This piece holds the stepper motor that drives a router's carriage along its beam. Datum: the motor's axis and its mounting face. The shaft points down.
- Motor: 42.3 mm square, four M3 threads 4.5 mm deep on a 31 mm square, pilot boss 22 mm, 0.39 kg.
- Carriage: a flat roof 6 mm below the motor's face, and a front wall 12 mm ahead of the axis, flat as far as 8.5 mm to the left of it and sloping back at 45° from there. The wall has two 2.8 mm pilot holes in line with the axis, 36 and 50 mm below the face.
- Keep clear on that wall: slots for a switch's screws from 9.9 mm to the right of the axis, and a lead hole from 12 mm to the left.
- The carriage ends 22 mm to the right of the axis. On the left, a wall rises above the roof 21.6 mm from the axis.
- The belt pulls the shaft toward the beam, away from the front wall, with up to 80 N at 20.5 mm below the face.
- The motor's face reaches about 53 °C in a 25 °C shop; the shop may reach 30 °C.
- 1,000 a year.

Heat picks the material: the seat may reach 58 °C under a lasting belt pull, where PLA creeps, so it is PETG.

The gap between motor and roof gives a 6 mm deck. M3 x 10 screws then enter the motor by 4 mm of its 4.5. Their heads are countersunk from below, because the deck lies flat on the roof.

A leg 19 mm wide and 9 mm thick runs down the front wall to the two pilot holes. At 9.5 mm each side of the axis it just passes the switch's slots. On the left its last 1 mm overhangs the wall's slope, so 18 mm of its width bear. The belt's pull presses it against the wall. If the leg took all of it, the section at the upper screw would see 80 x 15.5 = 1,240 N mm on (19 − 3.8) x 9² / 6 = 205 mm³, about 6 MPa.

It is printed on the motor's face, which comes out flat. The leg then grows across the layers, so the piece is printed solid.

The part in build123d (millimetres):

```python
"""Motor mount. Holds the motor on the carriage's roof.

The motor's axis stands at x = 58, y = 60 and its face at z = 136; x runs to the right, y ahead and z up.
"""

import math
from build123d import *

Y = Vector(0, 1, 0)
Z = Vector(0, 0, 1)
CUT = Mode.SUBTRACT
CLEAR = {2: 2.4, 3: 3.4, 5: 5.5, 8: 8.4}  # clearance holes
LEAD_IN = 0.6
SUNK_HEAD = {3: 6.72, 4: 8, 5: 11.2}  # ISO 10642 and wood screws, 90 degrees
MOTOR_SIDE = 42.3
MOTOR_HOLES = 31
MOTOR_PILOT = 22
MOTOR_CORNER = 4.5
DECK = 6
CORE_FRONT = 72
X_MOTOR, X_MOTOR_Z = (58, 60), 136
MOUNT_HALF, MOUNT_T, MOUNT_SCREW_ZS = 9.5, 9, (86, 100)


def seat(point, way=Z, across=None):
    """A place at point, with its z along way and its x along across."""
    return Location(Plane(Vector(point), x_dir=across, z_dir=way))


def way_of(place, local=Z):
    return (place * Location(local)).position - place.position


def block(x, y, z, mode=Mode.ADD, at=Location()):
    """A box between two values of x, y and z."""
    with Locations(at * Location((sum(x) / 2, sum(y) / 2, sum(z) / 2))):
        Box(abs(x[1] - x[0]), abs(y[1] - y[0]), abs(z[1] - z[0]), mode=mode)


def rod(at, d, start, end, mode=Mode.ADD):
    """A cylinder along the z of a place."""
    with Locations(at * Location((0, 0, (start + end) / 2))):
        Cylinder(d / 2, abs(end - start), mode=mode)


def hole(at, d, start, end, up=None):
    """A hole; one that lies flat on the printer, whose upward way is up, gets a roof of 45 degrees."""
    if up is None or abs(up.dot(way_of(at))) > 0.01:
        return rod(at, d, start, end, CUT)
    r, ridge = d / 2, 0.55 * d
    with BuildSketch(Plane(at.position, x_dir=up, z_dir=way_of(at)).offset(start)) as outline:
        with BuildLine():
            arc = CenterArc((0, 0), r, 45, 270)
            Polyline(arc @ 1, (ridge, ridge - r * math.sqrt(2)), (ridge, r * math.sqrt(2) - ridge), arc @ 0)
        make_face()
    extrude(outline.sketch, amount=end - start, dir=way_of(at), mode=CUT)


def lead_in(at, d):
    """A chamfer at the mouth of a bore that runs along the z of a place."""
    with Locations(at):
        Cone(d / 2 + LEAD_IN, d / 2, LEAD_IN, align=(Align.CENTER, Align.CENTER, Align.MIN), mode=CUT)


def square(pitch):
    return [(i * pitch / 2, j * pitch / 2) for i in (-1, 1) for j in (-1, 1)]


def countersink(at, d, depth):
    hole(at, d + 0.5, 0, -depth)
    with Locations(at):
        Cone(d / 2, SUNK_HEAD[d] / 2, (SUNK_HEAD[d] - d) / 2, align=(Align.CENTER, Align.CENTER, Align.MAX), mode=CUT)


def motor_seat(at, up=None, flush=True):
    """NEMA 17 face: pilot bore and four M3 holes through the deck, countersunk where the carriage's roof lies against it."""
    hole(at, MOTOR_PILOT + 0.3, 0, DECK, up)
    lead_in(at, MOTOR_PILOT + 0.3)
    for spot in square(MOTOR_HOLES):
        if flush:
            countersink(at * Location((*spot, DECK)), 3, DECK)
        else:
            hole(at * Location(spot), CLEAR[3], 0, DECK)


X_DRIVE = seat((*X_MOTOR, X_MOTOR_Z), -Z, Y)
MOUNT_SCREWS = [seat((X_MOTOR[0], CORE_FRONT + MOUNT_T, z), Y) for z in MOUNT_SCREW_ZS]

half, (x, y), deck = MOTOR_SIDE / 2, X_MOTOR, X_MOTOR_Z - DECK
with BuildPart() as part:
    block((x - half, x + half), (y - half, y + half), (deck, X_MOTOR_Z))
    chamfer(part.edges().filter_by(Axis.Z), MOTOR_CORNER)
    block((x - MOUNT_HALF, x + MOUNT_HALF), (CORE_FRONT, CORE_FRONT + MOUNT_T), (MOUNT_SCREW_ZS[0] - 7, deck))
    motor_seat(X_DRIVE)
    for at in MOUNT_SCREWS:
        hole(at, 3.8, 0, -MOUNT_T)

result = part.part
```
